The rear emergency stop of a rail cart sits in a sealed box behind a window in the end plate. Hold that box from the deck.

- The box is 72 mm square. Its middle lies 107.3 mm below the deck's underside, and its back faces the holder.
- In its back: two M5 threads, 13 deep, 26 mm either side of the middle, on a level line. A cable socket with a 21 mm collar, 4.8 mm thick, sticks out of the middle and must stay free for its plug.
- The button's tip lies 3 mm inside the end plate's face. It must still work when struck with 500 N, straight at the box.
- Only the deck's underside is at hand for fixing.
- One to a cart, 60 a year, in a dusty shop.

A blow on the button pushes the box straight back, so the support stands behind it as a flat tab, welded to the deck by its top edge.

The blow bends the tab at the weld with 500 x 107.3 = 53,650 N mm. At 90 mm wide and 4.76 mm thick, S235 sees 53,650 / (90 x 4.76² / 6) = 158 MPa and stays elastic. The button gives way by about 1.2 mm, little enough for it to switch.

The 90 mm width also backs the whole box, with 9 mm over on each side. The tab ends 45 mm below the box's middle, with its lower corners rounded. A 22 mm hole takes the socket's collar, which is as deep as the tab is thick, so the plug goes on from behind. Two 5.5 mm holes pass the screws. The tab is laser cut and needs no bend.

The model, in build123d:

```python
"""Stop bracket. Hangs from the deck behind the end plate's window; the origin lies in line with the box's middle, and Y points up to the deck"""

from build123d import *

THIN = 4.76
HEAVY = 12.7
DECK_TOP = 620
UNDER = DECK_TOP - HEAVY
GRIP_HOLE = 22
STOP_Z = 500
STOP_SCREW = 26
STOP_PLATE_W = 90
STOP_HOLES = [(-STOP_SCREW, 0), (STOP_SCREW, 0)]

with BuildPart() as bracket:
    with BuildSketch() as outline:
        with Locations((0, UNDER - STOP_Z)):
            Rectangle(STOP_PLATE_W, UNDER - STOP_Z + STOP_PLATE_W / 2, align=(Align.CENTER, Align.MAX))
        fillet(outline.vertices().group_by(Axis.Y)[0], 10)
        Circle(GRIP_HOLE / 2, mode=Mode.SUBTRACT)
        with Locations(*STOP_HOLES):
            Circle(5.5 / 2, mode=Mode.SUBTRACT)
    extrude(amount=THIN)

result = bracket.part
```
